Clients' instruments, up to 10 kg, ride low in the middle of our survey catamaran. Design the open tray that holds them. They are fixed with M5 screws in a pattern that you choose, and a sonar plug up to 35 mm across must pass down through the floor. Spray and rain must run out.

Datum: the tops of two side ledges, on the boat's centreline, at the aft edge of the electronics box. The ledges reach from 161 to 178 mm each side. Posts are screwed through them at 72 and 202 mm aft, 169 mm each side, with M5. The free length is 315 mm, and separate 2 mm end walls are welded on within it.

The hulls fold up underneath. They come to 46 mm below the ledges at 86 mm off centre, and 26 mm below at 122 mm. Salt water; 40 a year.

The folding hulls set the section. A square box as deep as the floor would strike them at its corners, so the sides slope at 45 degrees. The floor's underside is 45 mm below the ledges and its flat is 172 mm wide. The flanges reach 175 mm each side and lie on the ledges, where the posts' screws clamp them through 5.5 mm holes.

It is one 304 mm length of 2 mm 5052 with four bends, an alloy that bends, welds and stands salt water. Taken as a simple strip 322 mm long between the ledges, 100 N in the middle gives 8,050 N mm. At the cable port 264 mm of width is left, or 176 mm³: 46 MPa, before the end walls help.

The floor has eight 5.5 mm holes, 80 mm apart lengthwise and 120 mm across, which also drain it. A 40 mm port in the middle passes the sonar's plug.

The model, in CadQuery:

```python
"""Payload bay. An open trough. Its floor has a grid of holes for a payload's M5 screws, which also drain it, and a port for a sonar's cable.

x runs aft from the middle of the chassis, y to starboard, z up from the keel. The brief's datum lies at x = 38, y = 0, z = 218."""

import math
import cadquery as cq

FLOOR_Z = 216
RAIL_T = 2
BELLY_Z, BELLY_HALF, BELLY_T = 173, 86, 2
LEDGE_Z = FLOOR_Z + RAIL_T
BOX_FRAME = (-351, 38, 175, 4)  # from, to, half width, thickness
POST_Y = 169
PAYLOAD_POSTS = (110, 240)
BAY_FROM, BAY_TO = 44, 348
CLEAR = {3: 3.4, 4: 4.5, 5: 5.5, 6: 6.6, 8: 9}

PAYLOAD_POST_PLACES = [(x, side * POST_Y) for x in PAYLOAD_POSTS for side in (-1, 1)]


def belly(top, half):
    """The trough's section: a flat floor, sides at 45 degrees, and flanges whose undersides lie at top."""
    shift = BELLY_T * math.tan(math.radians(22.5))
    shoulder = BELLY_HALF + top - BELLY_Z
    under = [(BELLY_HALF, BELLY_Z), (shoulder, top), (half, top)]
    over = [(half, top + BELLY_T), (shoulder - shift, top + BELLY_T), (BELLY_HALF - shift, BELLY_Z + BELLY_T)]
    side = under + over
    return cq.Workplane("YZ", origin=(BAY_FROM, 0, 0)).polyline(under + over + [(-y, z) for y, z in side[::-1]]).close()


def bends(edge):
    """Whether an edge lies at a bend, not at a flange's rim."""
    return abs(edge.Center().y) < BOX_FRAME[2] - 10


middle = (BAY_FROM + BAY_TO) / 2
grid = [(middle + 80 * i, 60 * j) for i in (-1.5, -0.5, 0.5, 1.5) for j in (-1, 1)]

bay = belly(LEDGE_Z, BOX_FRAME[2]).extrude(BAY_TO - BAY_FROM)
# insides of the bends, then their outsides
bay = (
    bay.edges("|X")
    .filter(lambda e: bends(e) and BELLY_Z + BELLY_T / 2 < e.Center().z < LEDGE_Z + BELLY_T / 2)
    .fillet(BELLY_T)
)
bay = bay.edges("|X").filter(bends).edges("<Z or >Z").fillet(2 * BELLY_T)

bay = (
    bay.copyWorkplane(cq.Workplane("XY", origin=(0, 0, LEDGE_Z + BELLY_T)))
    .pushPoints(grid + PAYLOAD_POST_PLACES)
    .hole(CLEAR[5])
    .pushPoints([(middle, 0)])
    .hole(40)
)

result = bay
```
